The dog hangs under a sliding bar in a prosthetic palm and takes every push that closes the index finger. Datum: middle of the bar's underside; x toward the wrist, y across, z up.
- Bar: 9 mm wide, M2 threads at (0, −1.5) and (0, 9), a 2.5 mm hole at (1.8, −10).
- A lever's 6 mm pin pushes toward +x with up to 190 N. It touches at x = 0.2 and wanders from y = −8.3 to −11.
- A 3.5 mm cord nipple pushes toward +x with 90 N. Its face is at x = 16.5, y = −23.9, z = −3.7, and its 0.8 mm cord runs on toward +x.
- The dog must push a second dog, whose face is at x = 12 from y = −4.5 to 21.8.
- A second bar slides overhead at z = 0, beyond x = 12.
- The floor is at z = −6.
- A 3 × 3 mm magnet sits at (0, 15).
- 10 a year.

Three pushes arrive at three places, so the dog is a flat plate, 3 mm thick, with a notch, a nose and a hook. I mill it from 7075-T6, because the arm to the hook is slender.

The notch is 9.5 mm wide, so the lever's pin can wander in it. Right behind it a 2.4 mm peg stands in the bar's hole and carries the 190 N at 42 MPa in shear, which spares the M2 screws.

The nose reaches x = 12 and meets the second dog. The hook is 5.5 mm deep to catch the low nipple, and clears the floor by 0.5 mm. A 1.4 mm hole with a wide mouth lets the cord through. The hook's arm is 4.3 × 2.6 mm; 90 N acting 6 mm to its side and 2 mm below gives about 115 MPa.

Nose, arm and hook are relieved by 0.4 mm on top, so the second bar slides over them freely.

The part in CadQuery (millimetres):

```python
"""Index dog. The near nipple pushes its hook, and the lever's pin its notch; its nose pushes the finger dog"""

import cadquery as cq

LEAD_IN = 0.3
CLEARANCE = {2: 2.4, 2.5: 2.9, 3: 3.4, 4: 4.3, 5: 5.5}
SUNK_HEAD = 2.24
TRAY_TOP = -4.5
LONG_SLOT = (-227, -177, -14.5, -5, 2)
GEAR_BACK = 11.5
CROSS_BEARING = (5, 13, 4, 7.6)
COLLAR_T = 0.9
BEARING_GAP = 1
BEARING_Y = GEAR_BACK + COLLAR_T + CROSS_BEARING[2] + BEARING_GAP / 2
PULLEY_Y = BEARING_Y + BEARING_GAP / 2 + CROSS_BEARING[2]
PULLEY_GROOVE = (1.5, 3.5)
GUIDE_H = 6
BAR_X = (-221.2, -204.7)
BAR_W = 9
BAR_HOLE = (1.8, -10)
BAR_HOLE_D = 2.5
BAR_Z = TRAY_TOP + GUIDE_H
LOOP_Y = PULLEY_Y + sum(PULLEY_GROOVE) / 2
LOOP_Z = -2.2
CORD_HOLE = 1.4
DOG_T, DOG_FORK, DOG_REACH, DOG_RELIEF = 3, 5.5, 25.7, 0.4
INDEX_DOG_Y, DOG_TAIL_W, DOG_HOOK_T, DOG_NOSE_Y, DOG_SPIGOT = (-19.8, 18.5), 4.3, 3.5, (-1, 7), 1.2
DOG_SCREW_Y = (-1.5, 9, 18.5)
HOME_Y = (15, 4.5)
MAGNET = (3, 3)
LEVER_PIN = (6, 16)
PIN_OPEN_X = LONG_SLOT[0] + LEVER_PIN[0] / 2


def outline(corners):
    """A sketch through corners (u, v, radius)."""
    points = [c[:2] for c in corners]
    sketch = cq.Sketch().polygon(points + points[:1])
    for u, v, radius in corners:
        sketch = sketch.reset().vertices(cq.selectors.NearestToPointSelector((u, v, 0))).fillet(radius)
    return sketch.reset()


def window(x0, x1, y0, y1, r):
    return [(x0, y0, r), (x1, y0, r), (x1, y1, r), (x0, y1, r)]


BAR_PITCH = BAR_X[1] - BAR_X[0]
HOOK = (BAR_PITCH, BAR_PITCH + DOG_HOOK_T, -DOG_REACH, INDEX_DOG_Y[0] + DOG_TAIL_W, 0.5)

half, (near, far), (face, end, reach, tail, r), nose = BAR_W / 2, INDEX_DOG_Y, HOOK, BAR_PITCH - BAR_W / 2
notch = PIN_OPEN_X + LEVER_PIN[0] / 2 - BAR_X[0]
plan = [(-half, near, 2), (face, near, 2.2), (face, reach, r), (end, reach, r), (end, tail, r), (half, tail, 2.2), (half, DOG_NOSE_Y[0], 2.2), (nose, DOG_NOSE_Y[0], r), (nose, DOG_NOSE_Y[1], r), (half, DOG_NOSE_Y[1], 2.2),
        (half, far, 2), (-half, far, 2), (-half, LONG_SLOT[3], r), (notch, LONG_SLOT[3], 2.2), (notch, LONG_SLOT[2], 2.2), (-half, LONG_SLOT[2], r)]

hook = cq.Workplane("XY").placeSketch(outline(window(*HOOK))).extrude(-DOG_FORK)
spigot = cq.Workplane("XY").center(*BAR_HOLE).circle((BAR_HOLE_D - 0.1) / 2).extrude(DOG_SPIGOT)
relief = cq.Workplane("XY", origin=(half - 1, -DOG_REACH, -DOG_RELIEF)).box(
    end - half + 1, 2 * DOG_REACH, DOG_RELIEF, centered=False)
dog = cq.Workplane("XY").placeSketch(outline(plan)).extrude(-DOG_T).union(hook).union(spigot).cut(relief)

underside = cq.Workplane(cq.Plane((0, 0, -DOG_T), (-1, 0, 0), (0, 0, -1)))
hook_end = cq.Workplane("YZ", origin=(end, -LOOP_Y, LOOP_Z - BAR_Z))
dog = (
    dog.copyWorkplane(underside)
    .pushPoints([(0, y) for y in DOG_SCREW_Y[:2]])
    .cskHole(CLEARANCE[2], SUNK_HEAD * 2, 90, depth=DOG_T)
    .copyWorkplane(underside)
    .pushPoints([(0, HOME_Y[0])])
    .hole(MAGNET[0] + 0.1, DOG_T)
    .copyWorkplane(hook_end)
    .pushPoints([(0, 0)])
    .cskHole(CORD_HOLE, CORD_HOLE + 4 * LEAD_IN, 90, depth=DOG_HOOK_T)
)

result = dog
```
